- Holds a roller that presses on the web of an overhead I-rail and stops a hanging robot from rolling sideways.
- Datum: midway between two M5 threads, 30 mm apart along x, in the top of a bogie side plate. That top is flat for at least 46 mm along x and is 18 mm wide.
- Roller axis: vertical, at x 60, y 28.9 toward the rail. The web's face is at y 42.5.
- The roller turns on an eccentric pin of 0.5 mm throw, held by an M5 screw from below.
- Headroom: the rail's top flange is 19 mm above the side plate. Shim, roller and pin head take 10.5 mm of it.
- Beside the side plate, around x 0: the wheel's tyre stands 1 mm above the plate's top, with its flank at y 17. On the driven bogie a gear stands 3 mm above it on the other side, with its flank at y -13.
- Load: 1.25 kN on the roller, away from the web, when someone pushes the lowered camera head.
- Indoors, 240 a year.

The headroom decides the thickness. Once the roller stack has its 10.5 mm, 8.5 mm remains; a 5 mm arm leaves 3.5 mm clear under the flange. Strength must therefore come from width.

The arm is 22 mm wide over the side plate, 4 mm more than the plate itself, on the rail side. At the outer screw the bending stress is 1,250 N × 45 mm / 403 mm³ = 140 MPa. At 18 mm wide it would be 208 MPa. Counting the screw hole and the twist from the raised roller, I expect about 220 MPa against 240 MPa. That is a thin margin, and a push test must prove it.

The profile is flat, so it is laser-cut from 6061-T6 and then countersunk for two M5 screws. The pin's hole sits at x 59.5, half a millimetre off the roller axis, to suit the eccentric. The nose ends 4.6 mm short of the web.

CAD program (build123d, mm):

```python
"""Steady arm. On top of a cheek, the bogie's side plate; y toward the rail."""

from build123d import *

UP = (0, 0, 1)
DOWN = (0, 0, -1)
RIGHT = (1, 0, 0)
BACK = (0, 1, 0)


def pair(half, about=0):
    return [about - half, about + half]


def grid(xs, ys, zs):
    xs, ys, zs = (v if isinstance(v, (list, tuple, range)) else [v] for v in (xs, ys, zs))
    return [(x, y, z) for x in xs for y in ys for z in zs]


CLEARANCE = {3: 3.4, 4: 4.5, 5: 5.5, 6: 6.6, 8: 9}  # ISO 273 medium
SUNK_HEAD = {3: 6, 5: 11.2}  # self-tapping, ISO 10642
RAIL_WEB = 5
CHEEK_Y = 36
CHEEK_T = 18
ROLLER_X = 60
THROW = 0.5
CHEEK_MIDDLE = CHEEK_Y + CHEEK_T / 2
STEADY_D = 28
STEADY_SQUASH = 0.35
STEADY_ARM_T = 5
STEADY_SCREW = 15
STEADY_ARM_OVER = 4  # the arm stands this far over the cheek toward the rail
STEADY_Y = (RAIL_WEB + STEADY_D) / 2 - STEADY_SQUASH


def facing(point, out, x=None):
    return Plane(point, x_dir=x or (BACK if abs(out[0]) > 0.9 else RIGHT), z_dir=out)


def boss(points, out, d, height, mode=Mode.ADD):
    with Locations([facing(p, out).location for p in points]):
        Cylinder(d / 2, abs(height), align=(Align.CENTER, Align.CENTER, Align.MIN if height > 0 else Align.MAX), mode=mode)


def drill(points, out, d, depth):
    """Holes in the face that looks along out."""
    boss(points, out, d, -depth, Mode.SUBTRACT)


def countersink(points, out, d, depth):
    drill(points, out, CLEARANCE[d], depth)
    with Locations([facing(p, out).location for p in points]):
        Cone(0, SUNK_HEAD[d] / 2, SUNK_HEAD[d] / 2, align=(Align.CENTER, Align.CENTER, Align.MAX), mode=Mode.SUBTRACT)


reach, half, inner = CHEEK_MIDDLE - STEADY_Y, CHEEK_T / 2, CHEEK_T / 2 + STEADY_ARM_OVER
with BuildPart() as arm:
    with BuildSketch() as outline:
        Polygon((-24, -half), (42, -half), (ROLLER_X + 10, reach - 7), (ROLLER_X + 10, reach + 9), (ROLLER_X - 10, reach + 9), (26, inner), (-24, inner), align=None)
        fillet(outline.vertices(), 4)
    extrude(amount=STEADY_ARM_T)
    drill([(ROLLER_X - THROW, reach, 0)], DOWN, 5.2, STEADY_ARM_T)
    countersink(grid(pair(STEADY_SCREW), 0, STEADY_ARM_T), UP, 5, STEADY_ARM_T)

result = arm.part
```
